- Floor, front and rear of a robot's mains-fed control box; 250 a year.
- Datum: front left lower corner of the closed box, mm.
- Lid: U over top and sides, 224 x 264 x 103, 1.2 thick, corner radius 10. Screws M3: sides y 10, 132, 254, z 23.5; top x 29 and 195, y 9 and 255.
- Front (x, z): 16 buttons (86, 83), (131, 83); 22 stop (176, 83); 5 lamp (86, 49); selector 17.4 x 15.4 (131, 49); rocker 13.2 x 12.6 (131, 17); D-subs (176, 49), (176, 17).
- Rear: M20 sockets (60, 38), (60, 74); inlet 27.4 x 47.4 (180, 62); 60 fan (109, 60).
- Floor (x, y): drivers M4, 112 apart (27/65/103, 107); board six M3, 72 x 56 apart (168, 107); supply 150 x 36, own M3 threads (112, 201); relays M3, 44 apart (50/104, 32); feet M4 (14/210, 12/252); earth M4 (176, 243).

The controls, boards and supply should stay on one piece when the lid comes off, so floor and both panels are a single 1.2 mm DC01 blank with six bends. The panels end in 16 mm lips under the lid's top, and flanges up to z 32 stand inside its sides. Both take the lid's screws.

The lips stop 14 mm from the box's sides. There the panels' upper corners stand plain and rounded, to follow the lid's 10 mm bends. The lower corners are relieved by 4 mm where the bends meet.

An M3 thread would get little more than two turns in this sheet, so the holes for lid, feet, drivers, relays and inlet take clinch nuts, and the board stands on pressed-in standoffs. The supply has its own threads and gets plain 3.4 mm holes.

Seven slots, 4 mm wide, form the fan's grille. The chassis is powder coated with the earth point masked, so that the toothed washer under the lug meets bare steel.

The part in build123d (millimetres):

```python
"""Box chassis. Floor, front and rear panel, with flanges for the lid."""

from build123d import *

SHEET = 1.2                                   # every cover and bracket
TIGHT_BEND = 2 * SHEET                        # outside radius
PLAY = 0.1                                    # between a cover and what it is screwed to
CLEAR = {3: 3.4, 4: 4.5, 5: 5.5}
CLINCH_HOLE = {3: 4.2, 4: 5.4}
CABLE_HOLE = 20.5                             # for M20 x 1.5 fittings and sockets
BOX_W = 224
BOX_D = 264
BOX_H = 103
BOX_R = 10
BOX_IN = SHEET + PLAY
BOX_SIDE_SCREWS, BOX_SIDE_Z, BOX_FLANGE = (10, BOX_D / 2, BOX_D - 10), 23.5, 32
BOX_TOP_SCREWS = [(x, y) for x in (29, BOX_W - 29) for y in (9, BOX_D - 9)]
BOX_LIP = 16
BOX_FEET = [(x, y) for x in (14, BOX_W - 14) for y in (12, BOX_D - 12)]
PANEL_COLUMNS, PANEL_ROWS = (86, 131, 176), (83, 49, 17)
PURGE, START, STOP = [(x, PANEL_ROWS[0]) for x in PANEL_COLUMNS]
LAMP, SELECTOR, PENDANT = [(x, PANEL_ROWS[1]) for x in PANEL_COLUMNS]
TEACH, SERIAL = [(x, PANEL_ROWS[2]) for x in PANEL_COLUMNS[1:]]
BUTTON_HOLE, STOP_HOLE, LAMP_HOLE, SELECTOR_HOLE, TEACH_HOLE = 16.2, 22.3, 5.2, (17.4, 15.4), (13.2, 12.6)
DSUB_HOLE, DSUB_SCREWS = (19.6, 11), 25                             # DE-9 cut-out
INLET, INLET_HOLE, INLET_SCREWS = (180, 62), (27.4, 47.4), 40       # IEC 60320 C14
FAN = (109, 60)
FAN_SIDE = 60
FAN_SCREWS = 50
FAN_SLOTS = (7, 4)
ROBOT_SOCKET, IO_SOCKET = (60, 38), (60, 74)
EARTH_STUD = (176, 243)
DRIVERS, DRIVER_HOLES = [(x, 107) for x in (27, 65, 103)], 112
SUPPLY, SUPPLY_HOLES = (BOX_W / 2, 201), 150
RELAYS, RELAY_HOLES = [(50, 32), (104, 32)], 44
BOARD = (168, 107)
BOARD_HOLES = [(x, y) for x in (-36, 36) for y in (-56, 0, 56)]
UP = (0, 0, 1)
RIGHT = (1, 0, 0)
BACK = (0, 1, 0)
HANGING = (Align.CENTER, Align.CENTER, Align.MAX)
CUT = Mode.SUBTRACT


def at(point, axis=UP, across=None):
    """A place whose z points along axis."""
    return Plane(point, across or (BACK if axis[0] else RIGHT), axis).location


def pair(spacing, middle=0):
    return (middle - spacing / 2, middle + spacing / 2)


def outline(*corners):
    """A face through corners (u, v) or (u, v, radius)."""
    with BuildSketch() as face:
        Polygon(*[c[:2] for c in corners], align=None)
        for u, v, radius in (c for c in corners if len(c) == 3):
            fillet(face.vertices().sort_by_distance((u, v, 0))[0], radius)
    return face.sketch


def bent(*corners):
    """The section of a sheet: corners of its outer face, which turns left by right angles."""
    lefts = [Vector(a[1] - b[1], b[0] - a[0]).normalized() * SHEET for a, b in zip(corners, corners[1:])]
    shifts = [lefts[0], *[a + b for a, b in zip(lefts, lefts[1:])], lefts[-1]]
    inner = [(c[0] + s.X, c[1] + s.Y, *[r - SHEET for r in c[2:]]) for c, s in zip(corners, shifts)]
    return outline(*corners, *reversed(inner))


def along_x(face, start, end, mode=Mode.ADD):
    """Extrudes a face drawn in (y, z)."""
    extrude(Plane.YZ.offset(start) * face, end - start, RIGHT, mode=mode)


def along_y(face, start, end, mode=Mode.ADD):
    """Extrudes a face drawn in (x, z)."""
    extrude(Plane.XZ.offset(-start) * face, end - start, BACK, mode=mode)


def block(xs, ys, zs, mode=Mode.ADD):
    with Locations((xs[0], ys[0], zs[0])):
        Box(xs[1] - xs[0], ys[1] - ys[0], zs[1] - zs[0], align=Align.MIN, mode=mode)


def holes(d, depth, points, axis=UP):
    """Holes that start at points, on a face that looks along axis."""
    with Locations(*[at(p, axis) for p in points]):
        Cylinder(d / 2, depth, align=HANGING, mode=CUT)


DRIVER_SCREWS = [(x, y) for x, middle in DRIVERS for y in pair(DRIVER_HOLES, middle)]
SUPPLY_SCREWS = [(x, y) for x in pair(SUPPLY_HOLES, SUPPLY[0]) for y in pair(36, SUPPLY[1])]
RELAY_SCREWS = [(x, y) for middle, y in RELAYS for x in pair(RELAY_HOLES, middle)]
BOARD_POSTS = [(BOARD[0] + x, BOARD[1] + y) for x, y in BOARD_HOLES]

left, right, top = BOX_IN, BOX_W - BOX_IN, BOX_H - BOX_IN
lip, corner = (BOX_R + 4, BOX_W - BOX_R - 4), TIGHT_BEND + 1.6
with BuildPart() as chassis:
    along_x(bent((BOX_LIP, top), (0, top, TIGHT_BEND), (0, 0, TIGHT_BEND), (BOX_D, 0, TIGHT_BEND), (BOX_D, top, TIGHT_BEND), (BOX_D - BOX_LIP, top)), left, right)
    for ends in ((left, lip[0]), (lip[1], right)):                  # the panels' upper corners stand upright beside the lips
        block(ends, (0, BOX_D), (top - corner, top), CUT)
    for edge, inward in ((left, 1), (right, -1)):
        ear = outline((edge, top - 2 * BOX_R), (edge, top, BOX_R - BOX_IN), (edge + inward * (BOX_R + 1), top), (edge + inward * (BOX_R + 1), top - 2 * BOX_R))
        for ys in ((0, SHEET), (BOX_D - SHEET, BOX_D)):
            block(sorted((edge, edge + inward * BOX_R)), ys, (top - 2 * BOX_R, top), CUT)
            along_y(ear, *ys)
        block(sorted((edge, edge + inward * corner)), (0, BOX_D), (0, corner), CUT)   # corner reliefs
    along_y(bent((left, BOX_FLANGE), (left, 0, TIGHT_BEND), (right, 0, TIGHT_BEND), (right, BOX_FLANGE)), corner, BOX_D - corner)
    holes(CLINCH_HOLE[3], BOX_W, [(BOX_W, y, BOX_SIDE_Z) for y in BOX_SIDE_SCREWS], RIGHT)
    holes(CLINCH_HOLE[3], SHEET, [(*p, top) for p in BOX_TOP_SCREWS])

    floor = lambda points: [(x, y, SHEET) for x, y in points]
    holes(CLINCH_HOLE[4], SHEET, floor(BOX_FEET + DRIVER_SCREWS))
    holes(CLINCH_HOLE[3], SHEET, floor(BOARD_POSTS + RELAY_SCREWS))
    holes(CLEAR[3], SHEET, floor(SUPPLY_SCREWS))
    holes(4, SHEET, floor([EARTH_STUD]))

    with BuildSketch(Plane.XZ):                                     # front panel
        with Locations(PURGE, START):
            Circle(BUTTON_HOLE / 2)
        with Locations(STOP):
            Circle(STOP_HOLE / 2)
        with Locations(LAMP):
            Circle(LAMP_HOLE / 2)
        with Locations(SELECTOR):
            Rectangle(*SELECTOR_HOLE)
        with Locations(TEACH):
            Rectangle(*TEACH_HOLE)
        with Locations(PENDANT, SERIAL):
            RectangleRounded(*DSUB_HOLE, 2)
            with GridLocations(DSUB_SCREWS, 0, 2, 1):
                Circle(1.55)
    extrude(amount=-SHEET, mode=CUT)

    with BuildSketch(Plane.XZ.offset(-BOX_D)):                      # rear panel
        with Locations(ROBOT_SOCKET, IO_SOCKET):
            Circle(CABLE_HOLE / 2)
        with Locations(INLET):
            RectangleRounded(*INLET_HOLE, 1)
            with GridLocations(INLET_SCREWS, 0, 2, 1):
                Circle(CLINCH_HOLE[3] / 2)
        with Locations(FAN):
            with GridLocations(FAN_SCREWS, FAN_SCREWS, 2, 2):
                Circle(CLEAR[3] / 2)
            for k in range(-3, 4):
                with Locations((FAN_SLOTS[0] * k, 0)):
                    SlotOverall(FAN_SIDE - 6 - 2 * k * k, FAN_SLOTS[1], rotation=90)
    extrude(amount=SHEET, mode=CUT)

result = chassis.part
```
